- This part opens and shuts a small air valve in the side of a vacuum pump, by hand. Two turns give 2 mm of lift, at under 1 N m. It must hold any setting and must not come out.
- Distances run outward from the valve seat, a flat face with a 4 mm hole. The housing's bore is 9 mm wide at first, M10 × 1 from 6.5 to 16 mm, and 16 mm wide from there to 22 mm. Then it flares at 30° to 17.2 mm at the outer wall, at 23 mm.
- A 4 mm stop screw enters from the side, centred at 6.5 mm. Its tip stands 3 mm from the axis.
- A rubber disc, 6 mm wide and 1.5 mm thick, seals the seat. It should be squeezed by about 20%.
- An O-ring 13.5 × 1.5 mm gives friction in the 16 mm bore.
- A plastic knob starts at 24.5 mm. Its bore is 16.96 mm wide and 7 mm long, with an outer recess 20 mm wide and 3 mm deep. It goes on from the inner end.
- Air and traces of oil; 3,000 a year, one per pump.

Almost everything here is a diameter on one axis, so the spindle is turned from 11SMnPb30 bar, which cuts cleanly for thread, grooves and knurl. It is then blackened.

- **Sealing end:** a pocket 1.2 mm deep leaves the disc 0.3 mm proud. The metal rim lands on the seat at 20% squeeze, so a hard turn can't crush the rubber.
- **Stop:** the 8.4 mm collar passes the thread's 9 mm core. It is 2.5 mm long and the stop screw begins at 4.5 mm, which gives the 2 mm lift. Behind it a 5.5 mm neck clears the screw's tip by 0.25 mm, while the collar overlaps it by 1.2 mm.
- **Thread:** 5 mm of M10 × 1 gives 1 mm a turn. At full lift 4 mm is still engaged.
- **Friction:** the groove's 13.6 mm root squeezes the O-ring by 20% in the bore. At full lift the groove's middle stands at 20.5 mm, still in the bore's straight part.
- **Knob end:** the 15.9 mm land slips through the knob, and the knurl grips it. The program draws the knurl as a plain 17 mm cylinder, only 0.04 mm over the knob's bore; the real crests must stand 0.2 mm higher all round, 17.4 mm across, to bite into the plastic. The 19 mm head stops the knob from being pulled off. A 1.5 mm slot crosses the head.

The part in CadQuery (millimetres):

```python
"""Ballast spindle. Its collar carries the seat pad, the stop screw stands in its neck, and an O-ring on its land holds the setting"""

import cadquery as cq

COLLAR_L = 2.5
SPINDLE_BORE = 16
SPINDLE_THREAD = 10
KNOB_H = 10
KNOB_RIM = 24.5
SPINDLE_HEAD, SLOT_W, SLOT_DEEP = (19, 3), 1.5, 1.5
KNURL_D = 17
RUBBER_SEAT = 1.2
PAD_D = 6


def ring(inside, outside, low, high):
    return cq.Workplane("XY", origin=(0, 0, low)).circle(outside).circle(inside).extrude(high - low)


SPINDLE_L = KNOB_RIM + KNOB_H
NOSE_R, NECK_R, LAND_R, THREAD_Z, LAND_Z, RING_Z, RING_ROOT = 4.2, 2.75, SPINDLE_BORE / 2 - 0.05, (10, 15), 16.5, (17.5, 19.5), 13.6
KNURL_Z = (KNOB_RIM + 1, SPINDLE_L - SPINDLE_HEAD[1])
SPINDLE = [(0, 0), (NOSE_R, 0), (NOSE_R, THREAD_Z[0] - 1), (SPINDLE_THREAD / 2, THREAD_Z[0]), (SPINDLE_THREAD / 2, LAND_Z), (LAND_R, LAND_Z),
           (LAND_R, KNURL_Z[0]), (KNURL_D / 2, KNURL_Z[0] + 0.5), (KNURL_D / 2, KNURL_Z[1]), (SPINDLE_HEAD[0] / 2, KNURL_Z[1]), (SPINDLE_HEAD[0] / 2, SPINDLE_L), (0, SPINDLE_L)]
SPINDLE_GROOVES = [(NECK_R, COLLAR_L, THREAD_Z[0] - 1), (NOSE_R, THREAD_Z[1], LAND_Z), (RING_ROOT / 2, *RING_Z)]

spindle = cq.Workplane("XZ").polyline(SPINDLE).close().revolve(360, (0, 0, 0), (0, 1, 0))
for r, low, up in SPINDLE_GROOVES:
    spindle = spindle.cut(ring(r, KNURL_D, low, up))
spindle = spindle.cut(cq.Workplane("XY").circle(PAD_D / 2).extrude(RUBBER_SEAT))
spindle = spindle.cut(
    cq.Workplane("XY", origin=(0, 0, SPINDLE_L - SLOT_DEEP))
    .box(2 * KNURL_D, SLOT_W, SLOT_DEEP, centered=(True, True, False))
)

result = spindle
```
